A subsea arm slews on a block that is carried by two short shafts, one above and one below; design that shaft, 24 a year. Measured outward from the block's face, a plain bush of 40 mm bore, lined with PTFE, runs from 0.1 to 26 mm, and the outer face of the plate around it lies at 32 mm. Inward, the block has a 40 mm bore 49 mm deep, relieved over its first 8 mm at the lower position, with an M10 thread entering from the side 28 mm in. Each bush carries up to 40 kN sideways: 19 kN from the arm's moment and half of the slew cylinder's 41 kN. The shaft must turn with the block through ±60°. At the upper position its outer end carries a magnet holder, 20 mm in diameter and 10 mm long, flush with the plate. Sea water reaches everything; a zinc anode is screwed to the block.

The shaft must stay fast in the block and run smoothly in a dry-lined bush. I turn it from 420 stainless, harden it, temper it to 30 to 34 HRC and grind it to 39.95 mm, because the lining lasts only on a hard, fine surface. Left to itself in sea water 420 pits, and pits would tear the lining, so the shaft depends on the block's zinc anode. It is joined to it through the set screw: at assembly a meter must show less than 0.1 ohm between anode and shaft. On deck the anode does nothing, so the joint must be rinsed with fresh water after each dive. In the sea the anode also charges the steel with hydrogen, which can crack it above about 350 HV, or 35 HRC; so it is tempered to stay below that, and is still hard enough for the lining.

It is 80 mm long: 32 mm to the plate's outer face and 48 mm in the block, more than its own diameter, to hold it straight. At the lower position the 40 kN acts about 21 mm outside the fitted bore, so bending there is 40,000 × 21 / 6,283 = 134 MPa, low for hardened steel.

A flat 2 mm deep and 14 mm wide, 20 mm from the inner end, takes the point of an M10 set screw, which stops both turning and sliding. The outer end is bored 20 mm by 10 mm for the magnet holder. The lower shaft doesn't need that pocket, but with it one piece serves both places.

The model, in build123d:

```python
"""Yaw trunnion, as it stands in the upper position: z = 0 is its inner end, 48 mm inside the block's face, and z runs outward."""

import math
from build123d import *

X = Vector(1, 0, 0)
CUT = Mode.SUBTRACT
RUN = 0.05
BASE_PLATE = 30
FRAME_GAP = 156
TOP_UNDER = BASE_PLATE + FRAME_GAP
TOP_FACE = TOP_UNDER + BASE_PLATE
YAW_SHAFT = 40
TRUNNION_LENGTH = 80
YAW_SET_SCREWS = (60, 156)
SHAFT_FLAT = 2
MAGNET_HOLDER = (20, 10)


def outline(corners):
    """A face, anticlockwise through sharp corners (x, y) and round arcs (centre x, centre y, radius); a hollow arc has a negative radius."""
    rounds = [(Vector(c[0], c[1]), c[2] if len(c) > 2 else 0) for c in corners]
    straights = []
    for (a, ra), (b, rb) in zip(rounds, rounds[1:] + rounds[:1]):
        way = (b - a).normalized().rotate(Axis.Z, math.degrees(math.asin((ra - rb) / (b - a).length)))
        out = Vector(way.Y, -way.X)
        straights.append((a + out * ra, b + out * rb, way))
    with BuildSketch(mode=Mode.PRIVATE) as sketch:
        with BuildLine():
            for (start, end, way), (onward, _, _) in zip(straights, straights[1:] + straights[:1]):
                Line(start, end)
                if (onward - end).length > 1e-6:
                    TangentArc(end, onward, tangent=way)
        make_face()
    return sketch.sketch


def oblong(u0, u1, v0, v1, r=0):
    return outline([(u1 - r, v0 + r, r), (u1 - r, v1 - r, r), (u0 + r, v1 - r, r), (u0 + r, v0 + r, r)])


def centred(length, width, r=0, at=(0, 0)):
    return oblong(at[0] - length / 2, at[0] + length / 2, at[1] - width / 2, at[1] + width / 2, r)


def along_x(sketch, start, end, mode=Mode.ADD):
    """Extrudes a sketch drawn in (y, z)."""
    extrude(Plane.YZ.offset(start) * sketch, end - start, dir=X, mode=mode)


def half_section(profile):
    """(radius, z) round a turned piece, from its corners (diameter, z) or (diameter, z, chamfer)."""
    corners, points = [Vector(c[0] / 2, c[1]) for c in profile], []
    for k, corner in enumerate(corners):
        neighbours = corners[k - 1], corners[(k + 1) % len(corners)]
        points += [corner + (n - corner).normalized() * profile[k][2] for n in neighbours] if len(profile[k]) > 2 else [corner]
    return [(p.X, p.Y) for p in points]


def turned(profile, mode=Mode.ADD):
    return revolve(Plane.XZ * outline(half_section(profile)), Axis.Z, mode=mode)


def pocket(size, end, way):
    d, depth = size
    return [(d, end, 0.4), (d, end + way * depth), (0, end + way * depth)]


def shaft_profile(d, length):
    return [(0, 0), (d - RUN, 0, 1), (d - RUN, length, 1), *pocket(MAGNET_HOLDER, length, -1)]


YAW_TRUNNION = shaft_profile(YAW_SHAFT, TRUNNION_LENGTH)

with BuildPart() as part:
    turned(YAW_TRUNNION)
    along_x(centred(YAW_SHAFT, 14, at=(0, YAW_SET_SCREWS[1] - TOP_FACE + TRUNNION_LENGTH)), YAW_SHAFT / 2 - SHAFT_FLAT, YAW_SHAFT, CUT)

result = part.part
```
